Behind the laminated core of a servo rotor we need a ring that holds the stack against the shaft's collar and gives metal to remove for balancing.

Measure rearward from the core's rear face. The shaft seat is 50.00 mm and runs 5.5 mm past that face. A fixed plastic ring begins at 8.2 mm, and at least 2 mm of running clearance must stay. The magnets' undersides are 52 mm from the axis; magnetic material must not cover their ends.

The rotor weighs about 7 kg and turns at up to 1500 r/min. Its mass centre may lie 0.02 mm off the axis, so allow for about 70 g mm of correction at this end. No drive torque passes through the ring. It sits inside the sealed motor and gets warm. Quantity: 6,000 a year.

A plain steel ring does both jobs. It is 5 mm thick, which uses the seat and leaves 3.2 mm to the fixed ring. The outside is 100 mm, so its rim stays 2 mm inside the magnets' undersides and does not short their flux.

One 8 mm hole drilled through at radius 43 removes 2 g, or about 85 g mm, which covers the expected correction.

It is held by a press fit of 0.08 mm. That gives 210,000 × 0.08/(2 × 50) × 0.75 = 126 MPa of pressure and 210 MPa of hoop stress at the bore. Together they make an equivalent stress of √(210² + 210 × 126 + 126²) = 294 MPa, within the 355 MPa yield of S355. A 0.5 mm chamfer on the face toward the core leads it onto the shaft.

The ring is blanked from plate. A blanked edge is too rough for this fit, so the bore is turned afterwards.

The part in build123d (millimetres):

```python
"""Balance ring. Its rear face lies on z = 0 and +z points forward: the chamfered face, at z = 5, lies against the core."""

from build123d import *

LEAD = 0.5  # lead-in chamfers
CORE_SEAT_D = 50
BALANCE_D, BALANCE_T, BALANCE_FIT = 100, 5, 0.08


def profile(points, plane=Plane.XZ):
    """A closed outline through points; a third number rounds that corner. On XZ it is the section of a round piece."""
    with BuildSketch() as outline:
        with BuildLine():
            Polyline(*[p[:2] for p in points], close=True)
        make_face()
        for x, y, radius in (p for p in points if len(p) > 2):
            fillet(outline.vertices().sort_by_distance((x, y, 0))[0], radius)
    return plane * outline.sketch


bore, r = (CORE_SEAT_D - BALANCE_FIT) / 2, BALANCE_D / 2
with BuildPart() as ring:
    revolve(profile([(bore, 0), (r, 0), (r, BALANCE_T), (bore + LEAD, BALANCE_T), (bore, BALANCE_T - LEAD)]), Axis.Z)

result = ring.part
```
